- Purpose: two M4 screws clamp a thin-walled tube sideways to a bracket; this part keeps the tube from being crushed.
- Datum: the tube's open end.
- Bore 19 × 9, corners 2.5. From 3 mm in, a rib 5.6 wide and 1.4 high runs along the middle of one wide wall.
- The first 2.5 mm belong to a rubber bung. The tube is straight for 34 mm.
- The part is glued into the tube.
- The screws cross the 9 mm way, on the middle line, at 6.5 and 22.5 mm.
- A 4 mm cable runs through, 5 mm off the middle along the wide side.
- The joint carries up to 15 N m in the plane of the wide wall's length: 940 N at each screw.
- Left and right tubes are mirrored; one part should serve both.
- 3,000 a year.

The section is the same all along, so it is extruded in 6061-T6, cut to length and drilled. 3,000 pieces need only about 80 m of profile, with saw cuts of 2.5 mm.

The profile follows the tube's bore with 0.25 clearance on every side, including a groove for the rib. Glue fills the gap, so the walls are backed on both sides of each screw. A channel 4.4 wide runs in from one narrow edge and leaves the 4 mm cable free. It ends 2.8 mm from the middle, just short of the 4.5 mm screw holes.

The length of 24 mm is set by the mirrored use. Starting 2.5 mm inside the tube, the part ends at 26.5, and the holes lie 4 mm from either end. Turned end for end, it fits the other side's tube with groove, channel and holes all in place. It stays within the 34 mm straight.

The clearance is set by the way into the tube. Both are extruded, and even to precision tolerances each may be 0.25 off across the 19 mm way: 0.5 together. A clearance of 0.1 would give only 0.2 of play, and some parts would not go in; 0.25 gives 0.5, just enough for the worst pair. The glue is therefore a gap-filling epoxy, which cures with waxed screws in place but loose, so that the holes stay in line. Once it has set, clean screws replace them and are tightened.

The part in build123d (millimetres):

```python
"""Bar insert."""

import math
from functools import cache
from build123d import *

BAR_H, BAR_T, BAR_WALL, BAR_CORNER = 22, 12, 1.5, 4
BAR_RIB = (5.6, 1.4, 0.5)
BAR_END_Y = 55
BAR_SCREWS_Y = (61.5, 77.5)
HARNESS_D = 4
HARNESS_DROP = 5
BUNG_LENGTH = 2.5
CLEARANCE = {2: 2.2, 3: 3.4, 4: 4.5, 5: 5.5}
INSERT_LENGTH = sum(BAR_SCREWS_Y) - 2 * (BAR_END_Y + BUNG_LENGTH)  # its holes lie alike from both ends


def polar(r, degrees, z=0):
    return Vector(r * math.cos(math.radians(degrees)), r * math.sin(math.radians(degrees)), z)


def tan(degrees):
    return math.tan(math.radians(degrees))


def facing(a, b):
    """The direction, in degrees, in which the tangent from circle a to circle b looks outward."""
    return math.degrees(math.atan2(b[1] - a[1], b[0] - a[0]) - math.acos((a[2] - b[2]) / math.dist(a[:2], b[:2])))


def hull(circles, inset=0):
    """The face inside a taut line that runs anticlockwise round circles (x, y, r); a negative r is a hollow corner."""
    circles = [(x, y, r - inset) for x, y, r in circles]
    ways = [facing(a, b) for a, b in zip(circles, circles[1:] + circles[:1])]
    edges = []
    for k, (x, y, r) in enumerate(circles):
        come, go, (nx, ny, nr) = ways[k - 1], ways[k], circles[(k + 1) % len(circles)]
        turn = (go - come) % 360 if r > 0 else -((come - go) % 360)
        if r:
            edges.append(Edge.make_three_point_arc(*(Vector(x, y) + polar(r, come + turn * f) for f in (0, 0.5, 1))))
        edges.append(Edge.make_line(Vector(x, y) + polar(r, go), Vector(nx, ny) + polar(nr, go)))
    return Face(Wire(edges))


def outline(corners, inset=0):
    """A polygon with rounded corners (x, y, radius), drawn in by inset."""
    if sum(a[0] * b[1] - b[0] * a[1] for a, b in zip(corners, corners[1:] + corners[:1])) < 0:
        corners = corners[::-1]
    points, circles = [Vector(*c[:2]) for c in corners], []
    for k, corner in enumerate(corners):
        come, go = (points[k] - points[k - 1]).normalized(), (points[(k + 1) % len(points)] - points[k]).normalized()
        side = math.copysign(1, come.cross(go).Z)
        r = side * max(corner[2] - side * inset, 0.2) if len(corner) > 2 and corner[2] else 0
        centre = points[k] + Vector(0, 0, 1).cross(come + go) / (1 + come.dot(go)) * (inset + r)
        circles.append((centre.X, centre.Y, r))
    return hull(circles)


def oblong(w, h, r=0, x=0, y=0):
    return [(x - w / 2, y - h / 2, r), (x + w / 2, y - h / 2, r), (x + w / 2, y + h / 2, r), (x - w / 2, y + h / 2, r)]


def peg(d, z0, z1, at=(0, 0), draft=0, on=Plane.XY):
    """A round boss or hole, d across at z0; with draft it narrows toward z1."""
    plane, height = Plane((*at, z0), (1, 0, 0), (0, 0, z1 - z0)), abs(z1 - z0)
    return on * (Solid.make_cone(d / 2, d / 2 - height * tan(draft), height, plane) if draft else Solid.make_cylinder(d / 2, height, plane))


def bar_bore(play=0):
    """The extruded tube's inside, drawn in by play: X along the wide side, Y toward the wall with the rib"""
    (wide, high, r), wall = BAR_RIB, BAR_T / 2 - BAR_WALL
    plain = oblong(BAR_H - 2 * BAR_WALL, 2 * wall, BAR_CORNER - BAR_WALL)
    return outline([*plain[:3], (wide / 2, wall, r), (wide / 2, wall - high, r), (-wide / 2, wall - high, r), (-wide / 2, wall, r), plain[3]], play)


def insert_section():
    channel = hull([(-BAR_H, 0, HARNESS_D / 2 + 0.2), (-HARNESS_DROP, 0, HARNESS_D / 2 + 0.2)])
    return (bar_bore(0.25) - channel).face()  # tube and insert may each be 0.25 off across the wide side


@cache
def make_bar_insert():
    """It fills the tube where the bracket's screws clamp it, and leaves a channel for the cable. Z runs into the tube from its open end"""
    with BuildPart() as filler:
        extrude(Pos(0, 0, BUNG_LENGTH) * insert_section(), INSERT_LENGTH, dir=(0, 0, 1))
        add([peg(CLEARANCE[4], -BAR_T, BAR_T, (0, y - BAR_END_Y), on=Plane.XZ) for y in BAR_SCREWS_Y], mode=Mode.SUBTRACT)
    return filler.part


result = make_bar_insert()
```
